This closes the filling neck of a drone's spray tank and is opened many times a day with wet gloves. From the neck's top edge downward: an M84 × 3 outside thread runs for 11 mm, a step 84.9 mm across begins at 18 mm, and a flange lies at 19 mm. The seal is a flat EPDM ring, 85.2 mm outside, 73.2 inside and 2 thick, to be squeezed to 1.7; it must stay with the cap. A relief valve snaps into an 8 mm hole in a 2.5 mm wall and stands 4.5 mm high and 14 mm wide outside, where it should be protected from knocks. Pressure inside stays below 0.03 bar, but pesticides and sunlight are constant. One thousand are needed each year.

Wet gloves need something to push against. Twelve ribs run down the rim, out to 98 mm across, and three bars, 5 mm high, run outward on the top.

I mould the cap in black, UV-stabilised polypropylene, which resists spray chemicals and doesn't seize on a polyethylene neck. Without the stabiliser it would turn brittle in the sun. The inside thread and gasket groove are turned afterwards; at 1,000 a year an unscrewing core isn't worth its cost.

The skirt is 19 mm deep from the gasket's seat. With the gasket squeezed, it ends 1.7 mm above the neck's flange and 0.7 mm above the step on it, so the gasket takes the load first. About two turns of thread engage. The pressure lifts the cap with only 17 N.

The groove is 84.4 mm wide, so the 85.2 mm gasket springs into it and stays there. The top is 2.5 mm thick in the middle to suit the valve, and a ring 6 mm high round it takes the knocks.

The model, in OpenSCAD:

```openscad
// Filler cap. The gasket's land is z = 0.

$fn = 192;

DRAFT = 0.6;  // moulded walls
NECK_D = 84;
CAP_D = 92;
CAP_WALL = 3;
CAP_DEEP = 19;
CAP_RELIEF = 6;
CAP_LAND_D = 73;
BREATHER_D = 8;
eps = 0.01;

// How much a diameter or width changes over a length of draft.
function widen(length, angle = DRAFT) = 2 * length * tan(angle);

// A rectangular block from start to end in z, narrowing by the draft.
module oblong(x0, x1, y0, y1, start, end, draft = DRAFT) {
    size = [x1 - x0, y1 - y0];
    w = widen(end - start, draft);
    translate([(x0 + x1) / 2, (y0 + y1) / 2, start])
        linear_extrude(height = end - start, scale = [1 - w / size.x, 1 - w / size.y])
            square(size, center = true);
}

// A profile of (radius, z) turned about z.
module spun(profile) {
    rotate_extrude() polygon(profile);
}

r = NECK_D / 2;

module cap() {
    difference() {
        union() {
            translate([0, 0, -CAP_DEEP])
                cylinder(h = CAP_DEEP + CAP_WALL,
                         d1 = CAP_D - 1.5,
                         d2 = CAP_D - 1.5 - widen(CAP_DEEP + CAP_WALL));

            // grip ribs
            for (k = [0:11])
                rotate([0, 0, 30 * k])
                    oblong(r + 1, CAP_D / 2 + 3, -1.3, 1.3, -CAP_DEEP, CAP_WALL);

            // top ribs
            for (k = [0:2])
                rotate([0, 0, 120 * k])
                    oblong(9, r + 1, -1.2, 1.2, CAP_WALL, CAP_WALL + 5, 1);

            // collar around the breather
            spun([[8, CAP_WALL], [10.4, CAP_WALL], [10.2, CAP_WALL + 6], [8.2, CAP_WALL + 6]]);
        }

        // inside, with the gasket's land and the relief
        spun([
            [0, 0.5],
            [CAP_LAND_D / 2, 0.5],
            [CAP_LAND_D / 2, 0],
            [r + 0.2, 0],
            [r + 0.2, -CAP_RELIEF],
            [r, -CAP_RELIEF],
            [r, -CAP_DEEP - eps],
            [0, -CAP_DEEP - eps]
        ]);

        // breather
        cylinder(h = CAP_WALL + eps, d = BREATHER_D);
    }
}

cap();
```
